A worm wheel charges a breaker's closing spring by pushing a notch in the camshaft. The pawl between them must let go at the end of the charge. Design the pawl.

Coordinates are from the shaft's centre; the notch's driving face lies on the X axis.

- Notch: from 15 to 18 mm along X; its floor is square to X.
- Pivot: 10 mm hardened pin in the wheel, at (19.1, −18.4).
- Spring: 5 mm outside, 4 N, based at (5.5, −32.3), 15 mm long when fitted, pushing 11° above +X. It must keep the pawl in the notch.
- Release: just past the closing spring's dead centre, where that spring drives the shaft ahead and takes the load off the notch, the wheel carries the pawl past a fixed 6 mm pin at radius 40.5 mm, which must push it out of the notch.
- Axial room: 9 mm.
- Torque: 55 N m at the peak; 10,000 charges, greased.
- 150 a year.

At the notch, 55 N m becomes 3.3 kN on a face barely 3 mm deep. The pawl must therefore be hard and must not slip out under load.

It is 7.94 mm thick, which leaves about 1 mm of the axial room. The nose covers 23 mm², so the pressure is about 142 MPa. 16MnCr5, case-hardened to 60 HRC, resists the wear and keeps a tough core. The profile is milled before hardening, with inside corners of 2.2 mm radius for the cutter.

The notch pushes back along a line about 2.6 mm inside the pivot. The load thus draws the nose inward, and the spring only has to drop it in.

A tail 5 mm wide reaches 15 mm from the pivot's centre, into the fixed pin's path. Pushed inward, it swings the nose out. A 5.3 mm pocket in the tail's inner side, 1.5 mm deep, keeps the spring in place. The 16 mm hub has a 10.05 mm bore, free on the pin.

CAD program (FreeCAD, mm):

```python
"""Drive pawl. Its pivot is the origin. The load draws it into the notch."""

import math

import FreeCAD as App
import Part
from FreeCAD import Vector


def polar(radius, angle):
    return Vector(radius * math.cos(math.radians(angle)), radius * math.sin(math.radians(angle)), 0)


T8 = 7.94
PLAY = 0.05  # added to the bore's diameter, and left between nose and notch floor
NOTCH_FLOOR = 15
DRIVE_PIVOT = polar(26.5, -44)  # with the notch on +X
DRIVE_PIN_D = 10
DRIVE_TAIL, DRIVE_TAIL_ANGLE, DRIVE_TAIL_W = 12.5, -79, 5  # from the pivot
DRIVE_POCKET = 5.3
BOSS_D = 16
UP = Vector(0, 0, 1)

# Boss and tail, with the tail along +X until they are turned
r = DRIVE_TAIL_W / 2
a0, b0 = Vector(0, -r, 0), Vector(DRIVE_TAIL, -r, 0)
b1, a1 = Vector(DRIVE_TAIL, r, 0), Vector(0, r, 0)
slot = Part.Wire([
    Part.LineSegment(a0, b0).toShape(),
    Part.Arc(b0, Vector(DRIVE_TAIL + r, 0, 0), b1).toShape(),
    Part.LineSegment(b1, a1).toShape(),
    Part.LineSegment(a1, a0).toShape(),
])
tail = Part.Face(slot).extrude(UP * T8)
boss = Part.makeCylinder(BOSS_D / 2, T8)
for shape in (boss, tail):
    shape.rotate(Vector(0, 0, 0), UP, DRIVE_TAIL_ANGLE)

# Arm up to the notch, drawn from the shaft
under = NOTCH_FLOOR + PLAY
corners = [
    Vector(under, 0, 0),
    Vector(under + 5, 0, 0),
    DRIVE_PIVOT + Vector(7, 0, 0),
    Vector(under + 1, DRIVE_PIVOT.y, 0),
]
arm = Part.Face(Part.makePolygon(corners + corners[:1])).extrude(UP * T8)
arm.translate(DRIVE_PIVOT * -1)

part = boss.multiFuse([arm, tail]).removeSplitter()

# Inside corners of the upright walls, as the end mill leaves them: all lie on the boss
inside_corners = [
    e for e in part.Edges
    if e.BoundBox.ZLength > T8 / 2
    and abs(math.hypot(e.CenterOfMass.x, e.CenterOfMass.y) - BOSS_D / 2) < 0.01
]
part = part.makeFillet(2.2, inside_corners)

bore = Part.makeCylinder((DRIVE_PIN_D + PLAY) / 2, T8 + 2, Vector(0, 0, -1))

# Seat of its spring, in the side of the tail
pocket = Part.makeCylinder(DRIVE_POCKET / 2, 10, Vector(11, -1, T8 / 2), Vector(0, -1, 0))
pocket.rotate(Vector(0, 0, 0), UP, DRIVE_TAIL_ANGLE)

result = part.cut(bore).cut(pocket)
Part.show(result)
```
